Job: join a ladder rung to the top of a 69 mm leg tube, guide the 65 mm tube that slides inside it, and house the lock between them. Zero is the leg's axis at the rung's mid-height.

The leg ends 11.5 mm up. It has an 8.6 mm hole at zero height on the rung side and 6 mm holes 4 mm lower, a quarter turn to each side. The rung starts 39 mm out, is 37.2 x 23.2 mm inside, and is screwed from below (3.5 mm screw) at 91 mm, 13 mm off centre toward the climber.

The lock pin is 8 mm, 62 long, with its tip at 32.5 mm at rest; it moves 4.2 mm in and 2.5 mm out. A 3 x 12 mm cross pin sits in it at 69 mm. Its spring, 10.2 mm outside, fills 70.5 to 85 mm at rest. A 4 mm thick slider stem reaches the pin from the front, between 54 and 67 mm at rest.

Loads are 1,500 N down from the rung and up to about 1,400 N sideways from the inner tube. The same part goes left and right, 120,000 a year, outdoors.

One moulding in PA6-GF30 does all three jobs.

At the top a 2 mm lip covers the leg's end, so the rung's load goes straight down into the tube: 1,500 N over the 242 mm² that the barbs' windows leave is 6 MPa. The lip's bore is 65.3 mm and guides the sliding tube with 0.15 mm a side. Four ribs grip the leg, and two barbs on sprung arms snap into the 6 mm holes, so no fastener is needed there.

The spigot fills the rung with 0.15 mm a side. Its 8.3 mm bore guides the pin in front, and again in a cross wall at 85 mm that also seats the spring. Windows in both side walls let the cross pin in and pass the slider's stem over its full stroke, whichever side faces the climber. Two screw bosses also let the part serve either end.

Side cores make the bore and windows, and the shoulder is cored from below.

CAD program (FreeCAD, mm):

```python
"""Collar 0."""

import math
import FreeCAD as App
import Part
from FreeCAD import Vector

STACK = 30  # rung to rung, closed
DRAFT = 0.6
TIGHT = 0.03  # of a press fit, a side
BASE_D, TUBE_STEP = 69, 4
TUBE_TOP = 11.5  # above the middle of its rung
RUNG_D = 40
RUNG_H = 26
RUNG_WALL = 1.4
SCREW_X, SCREW_Y = 52, 13  # one screw a spigot, on the climbing side; x from the rung's end
PILOT_D = 2.8
COLLAR_H, COLLAR_WALL, COLLAR_EDGE, COLLAR_PLAY, LIP_PLAY = 27, 4.3, 0.8, 0.1, 0.15
SEAT_RIBS, SEAT_RIB_W, SEAT_RIB_L = 4, 1.5, 18  # they grip the tube
SHOULDER = 4.5
SHOULDER_W = 40.6
CAP_TOP = 17
WALL, POCKET_WALL = 2.5, 2
PARTING = -3.75  # the spigot's web, under the pin
SPIGOT_L, SPIGOT_W, SPIGOT_H, SPIGOT_WALL = 56, RUNG_D - 2 * RUNG_WALL - 0.3, RUNG_H - 2 * RUNG_WALL - 0.3, 3
PAD_W, PAD_Z = 3.2, COLLAR_H / 2 - STACK  # a rim on the rung's side; on the sliding collars above, it lands on the collar below and keeps closed rungs apart; here nothing lies under it
BARB, BARB_W, BARB_H, BARB_R, BARB_Z = 0.7, 4, 1.7, 2.7, -4
ARM_W, ARM_BACK, ARM_GAP, ARM_ROOT = 4.8, 1.9, 1, 10  # the barb's arm
BORE_D = 8.3
LOCK, RELEASE = 4.2, 2.5  # strokes into the lock hole, and back clear of both tubes
CROSS_X = 30
CROSS_D = 3
SPRING_X, SEAT_X = CROSS_X + CROSS_D / 2, 46
SPRING_OD = 10.2
STEM_X = (15, 28)
SLOT_W = 4.4
SLOT_X = (STEM_X[0] - 0.2 - LOCK, STEM_X[1] + 0.2 + RELEASE)


def tube_r(k):
    return (BASE_D - k * TUBE_STEP) / 2


def slope(height):
    return abs(height) * math.tan(math.radians(DRAFT))


def polygon(points):
    return Part.Face(Part.makePolygon(points + points[:1]))


def block(x0, x1, width, z0, z1, y=0, taper=DRAFT):
    """A moulded block that has its sizes at z0 and narrows toward z1, or widens if taper is negative."""
    inset = abs(z1 - z0) * math.tan(math.radians(taper))
    y0, y1 = y - width / 2, y + width / 2
    start = -2 * BASE_D
    side = polygon([
        Vector(x0, start, z0), Vector(x1, start, z0), Vector(x1 - inset, start, z1), Vector(x0 + inset, start, z1)
    ]).extrude(Vector(0, 4 * BASE_D, 0))
    end = polygon([
        Vector(start, y0, z0), Vector(start, y1, z0), Vector(start, y1 - inset, z1), Vector(start, y0 + inset, z1)
    ]).extrude(Vector(4 * BASE_D, 0, 0))
    return side.common(end)


def parted(x0, x1, width, low, high, y=0, taper=DRAFT):
    """A block drafted both ways from a collar's parting."""
    return block(x0, x1, width, PARTING, low, y, taper).fuse(block(x0, x1, width, PARTING, high, y, taper))


def turned(*profile):
    return polygon([Vector(x, 0, z) for x, z in profile]).revolve(Vector(0, 0, 0), Vector(0, 0, 1), 360)


def ribbed(seat, r, top):
    """A drafted seat with straight ribs, which grip the tube."""
    rib = Part.makeBox(2, SEAT_RIB_W, SEAT_RIB_L, Vector(r - TIGHT, -SEAT_RIB_W / 2, top - SEAT_RIB_L))
    for i in range(SEAT_RIBS):
        seat = seat.cut(rib.rotated(Vector(0, 0, 0), Vector(0, 0, 1), (180 + 360 * i) / SEAT_RIBS))
    return seat


def tube_seat(r, lip):
    """The room for the tube; it goes on through a lip that guides the next tube."""
    low = PAD_Z - 1
    seat = turned((0, low), (r + COLLAR_PLAY + slope(TUBE_TOP - low), low), (r + COLLAR_PLAY, TUBE_TOP),
                  (lip, TUBE_TOP), (lip, -low), (0, -low))
    return ribbed(seat, r, TUBE_TOP)


def shoulder_pockets(r, face):
    """Core out the shoulder from below, wherever it has room for a pocket as wide as its wall."""
    low, high, ring = PAD_Z, COLLAR_H / 2 - WALL, r + POCKET_WALL
    front, side = face - POCKET_WALL, SHOULDER_W / 2 - POCKET_WALL
    back, land = (math.sqrt(ring**2 - (edge - POCKET_WALL) ** 2) for edge in (side, front))
    pockets = block(back, front, side - land, low, high, -(side + land) / 2).fuse(
        block(back, front, side - land, low, high, (side + land) / 2)
    )
    return pockets.cut(turned((0, low), (ring, low), (ring + slope(high - low), high), (0, high)))


def collar_body(r, face):
    """Ring, shoulder and the ribbed spigot that enters the rung; with a screw boss on each side, it serves left and right."""
    outer, low, top, x, high = r + COLLAR_WALL, -COLLAR_H / 2, COLLAR_H / 2, r + SHOULDER, SPIGOT_H / 2
    boss = SPIGOT_W / 2 - SCREW_Y + 4
    body = turned((0, low), (outer - COLLAR_EDGE, low), (outer - slope(low - PARTING), low + COLLAR_EDGE), (outer, PARTING),
                  (outer - slope(top - PARTING), top - COLLAR_EDGE), (outer - COLLAR_EDGE, top), (0, top))
    body = body.fuse(parted(0, face, SHOULDER_W, low, top))
    for s in (-1, 1):
        body = body.fuse(parted(face - 2, x + SPIGOT_L, SPIGOT_WALL, -high, high, s * (SPIGOT_W - SPIGOT_WALL) / 2))
        body = body.fuse(parted(x + SEAT_X + 1, x + SPIGOT_L, boss - 1, -high, PARTING + WALL / 2, s * (SPIGOT_W - boss) / 2))
    body = body.fuse(parted(x + SEAT_X, x + SEAT_X + SPIGOT_WALL, SPIGOT_W - 2, -high, high))
    web = Part.makeBox(
        x + SEAT_X + 2 - face, SPIGOT_W - 2, WALL, Vector(face - 1, 1 - SPIGOT_W / 2, PARTING - WALL / 2)
    )
    body = body.fuse(web)
    for y in (-SCREW_Y, SCREW_Y):
        body = body.cut(Part.makeCylinder(PILOT_D / 2, SPIGOT_H, Vector(x + SCREW_X, y, -high)))
    return body


def latch_cores(r):
    """Side cores: the pin's bore, and the windows for the slider's stem and the cross pin in the spigot's walls."""
    x = r + SHOULDER
    inner = SPIGOT_W / 2 - SPIGOT_WALL - 0.5
    cores = Part.makeCylinder(BORE_D / 2, SHOULDER + SPIGOT_L + 30, Vector(r - 3, 0, 0), Vector(1, 0, 0))
    window = block(x + SLOT_X[0] - 0.5, x + SPRING_X + 0.5, SLOT_W, inner, BASE_D, taper=-DRAFT)
    for s in (-1, 1):
        cores = cores.fuse(window.rotated(Vector(0, 0, 0), Vector(1, 0, 0), 90 * s))
    return cores


def latch_guide(r):
    """The pin's front bearing, and a saddle whose end keeps the spring in its window."""
    x, size = r + SHOULDER, BORE_D + 2 * WALL
    saddle = block(x - 1, x + SPRING_X - LOCK, size, PARTING + WALL / 2, -size / 2)
    return saddle.fuse(block(x - 1, x + SLOT_X[0], size, PARTING + WALL / 2, size / 2))


def spring_window(r):
    x = r + SHOULDER
    return parted(x + SPRING_X - LOCK - 0.2, x + SEAT_X, SPRING_OD + 1, -SPIGOT_H / 2, 0, taper=-DRAFT)


def barbs(r):
    """Domed on top, to bear on the edge of their round holes."""
    top, low = BARB_Z + BARB_R + 1, BARB_Z - BARB_H
    dome = Part.makeCylinder(BARB_R, 2 * BASE_D, Vector(0, -BASE_D, BARB_Z), Vector(0, 1, 0))
    profile = [(r + 1, top), (r - BARB, top), (r - BARB, BARB_Z + 1), (r + 0.4, low), (r + 1, low)]
    barb = polygon([Vector(-BARB_W / 2, y, z) for y, z in profile]).extrude(Vector(BARB_W, 0, 0)).common(dome)
    return barb.fuse(barb.mirror(Vector(0, 0, 0), Vector(0, 1, 0)))


def barb_windows(r):
    """Windows through which the mould forms the barbs."""
    left, right = (
        block(-ARM_W / 2 - 0.3, ARM_W / 2 + 0.3, 2.8, BARB_Z + BARB_H, CAP_TOP, s * (r - 1), -DRAFT) for s in (-1, 1)
    )
    return left.fuse(right)


def arm_pockets(r):
    """Free the barbs' arms at the sides and behind, inside the collar's skin."""
    back, half = r + ARM_BACK + ARM_GAP, ARM_W / 2 + 1.2
    return (
        block(-half, half, 2 * BASE_D, ARM_ROOT, PAD_Z, taper=-DRAFT)
        .common(turned((0, PAD_Z), (back + slope(ARM_ROOT - PAD_Z), PAD_Z), (back, ARM_ROOT), (0, ARM_ROOT)))
        .cut(block(-ARM_W / 2, ARM_W / 2, 2 * (r + ARM_BACK), ARM_ROOT, BARB_Z - BARB_H))
    )


def pad(r):
    top = -COLLAR_H / 2
    rim = turned((0, PAD_Z), (r + PAD_W - 0.2, PAD_Z), (r + PAD_W, top), (0, top))
    return rim.common(block(r / 3, BASE_D, 2 * BASE_D, top, PAD_Z, taper=5))


k = 0

r = tube_r(k)
face = r + SHOULDER
result = (
    collar_body(r, face)
    .fuse(latch_guide(r))
    .fuse(pad(r))
    .cut(tube_seat(r, tube_r(k + 1) + LIP_PLAY))
    .cut(shoulder_pockets(r, face))
    .cut(spring_window(r))
    .cut(latch_cores(r))
    .cut(arm_pockets(r))
    .cut(barb_windows(r))
    .fuse(barbs(r))
    .removeSplitter()
)
Part.show(result)
```
